Tools bolt to a 210 kg foundry robot through this ring, whose front face follows ISO 9409-1-125-6-M10: six M10 on 125 mm, a 10 mm pin hole on the same circle and an 80 mm centre. Behind it, no more than 20 mm back, lies the last reducer's output face, with twelve M8 on 98 mm and an 80 mm spigot 6 mm high. A hose bracket 15 mm thick clamps round its 160 mm rim, and a 6 mm pin in the rim marks the axis's zero. It passes 1,700 N m at peak, and the tool's face must sit flat on it. 300 pieces a year.

The standard face, the reducer and the bracket leave mainly the thickness open. It is 18 mm. An M10 thread 12 mm deep, with its drill point, ends 0.7 mm short of the back, so a ring 1 mm thinner would be drilled through.

The M8 heads sink into 9 mm deep counterbores, which keeps the front face clear for the tool. These twelve holes stand 15° off the M10 threads and so miss them. At about 24 kN a screw they hold 12 × 24 kN × 0.15 × 49 mm = 2,100 N m by friction, more than the peak.

One through bore of 80 mm centres the flange on the reducer at the back and the tool at the front. The ring is turned from 42CrMo4, which suits tool threads that are used again and again, then drilled and blackened.

The part in FreeCAD (millimetres):

```python
"""Tool flange."""

import math
import FreeCAD as App
import Part
from FreeCAD import Vector

BACK = Vector(0, -1, 0)
DOWN = Vector(0, 0, -1)
PITCH = {3: 0.5, 4: 0.7, 5: 0.8, 6: 1, 8: 1.25, 10: 1.5, 12: 1.75, 14: 2, 16: 2, 20: 2.5, 24: 3}
CLEARANCE = {3: 3.4, 4: 4.5, 5: 5.5, 6: 6.6, 8: 9, 10: 11, 12: 13.5, 16: 17.5, 20: 22, 24: 26}
CAP_HEAD = {3: 5.5, 4: 7, 5: 8.5, 6: 10, 8: 13, 10: 16, 12: 18, 16: 24}
LEAD_IN = 0.8
DRILL_POINT, LONG_DRILL_POINT = 140, 118


def spread(count, start=0):
    return tuple(start + k * 360 / count for k in range(count))


def polar(radius, angle):
    return radius * math.cos(math.radians(angle)), radius * math.sin(math.radians(angle))


def ring(circle, angles):
    return [Vector(*polar(circle / 2, angle), 0) for angle in angles]


def drilled(place, d, depth, point, way=DOWN):
    """A blind hole with the cone that the drill leaves."""
    return [
        Part.makeCylinder(d / 2, depth, place, way),
        Part.makeCone(d / 2, 0, d / 2 / math.tan(math.radians(point / 2)), place + way * depth, way),
    ]


def tapped(places, d, depth):
    pitch = PITCH[d]
    tools = []
    for place in places:
        tools.append(Part.makeCylinder(d / 2, depth, place, DOWN))
        tools += drilled(place, d - pitch, depth + 2.5 * pitch, DRILL_POINT)
    return tools


def seat(place, d, depth):
    """Bored seats with a lead-in."""
    return [
        Part.makeCylinder(d / 2, depth, place, DOWN),
        Part.makeCone(d / 2 + LEAD_IN, d / 2, LEAD_IN, place, DOWN),
    ]


def reamed(place, d, depth, way):
    """H7 holes for pins."""
    return drilled(place, d, depth, LONG_DRILL_POINT, way)


def screw_holes(places, size, depth, head_depth):
    tools = []
    for place in places:
        tools.append(Part.makeCylinder((CAP_HEAD[size] + 1.5) / 2, head_depth, place, DOWN))
        tools.append(Part.makeCylinder(CLEARANCE[size] / 2, depth, place, DOWN))
    return tools


FLANGE_OUT = 215
ZERO_PIN_D = 6
ZERO_PIN_DEPTH = 8
REDUCER_FLANGE_TO = 37
CARRIER_BOLTS = ring(98, spread(12, 15))
SWIVEL_FRONT = 160
A6_CARRIER = SWIVEL_FRONT + REDUCER_FLANGE_TO
FLANGE_D, FLANGE_THICKNESS, FLANGE_CENTRE = 160, FLANGE_OUT - A6_CARRIER, 80
FLANGE_CIRCLE = 125
FLANGE_BOLTS = ring(FLANGE_CIRCLE, spread(6))
FLANGE_PIN = Vector(0, FLANGE_CIRCLE / 2, 0)
FLANGE_ZERO = Vector(0, FLANGE_D / 2, -FLANGE_THICKNESS / 2)
FLANGE_CUTS = [
    *tapped(FLANGE_BOLTS, 10, 12),
    *seat(FLANGE_PIN, 10, 10),
    *screw_holes(CARRIER_BOLTS, 8, FLANGE_THICKNESS, 9),
    *reamed(FLANGE_ZERO, ZERO_PIN_D, ZERO_PIN_DEPTH, BACK),
]
CHAMFER = 0.6

base = Vector(0, 0, -FLANGE_THICKNESS)
piece = Part.makeCylinder(FLANGE_D / 2, FLANGE_THICKNESS, base)
piece = piece.cut(Part.makeCylinder(FLANGE_CENTRE / 2, FLANGE_THICKNESS, base))
piece = piece.makeChamfer(CHAMFER, [e for e in piece.Edges if isinstance(e.Curve, Part.Circle)])

result = piece.cut(FLANGE_CUTS).removeSplitter()
Part.show(result)
```
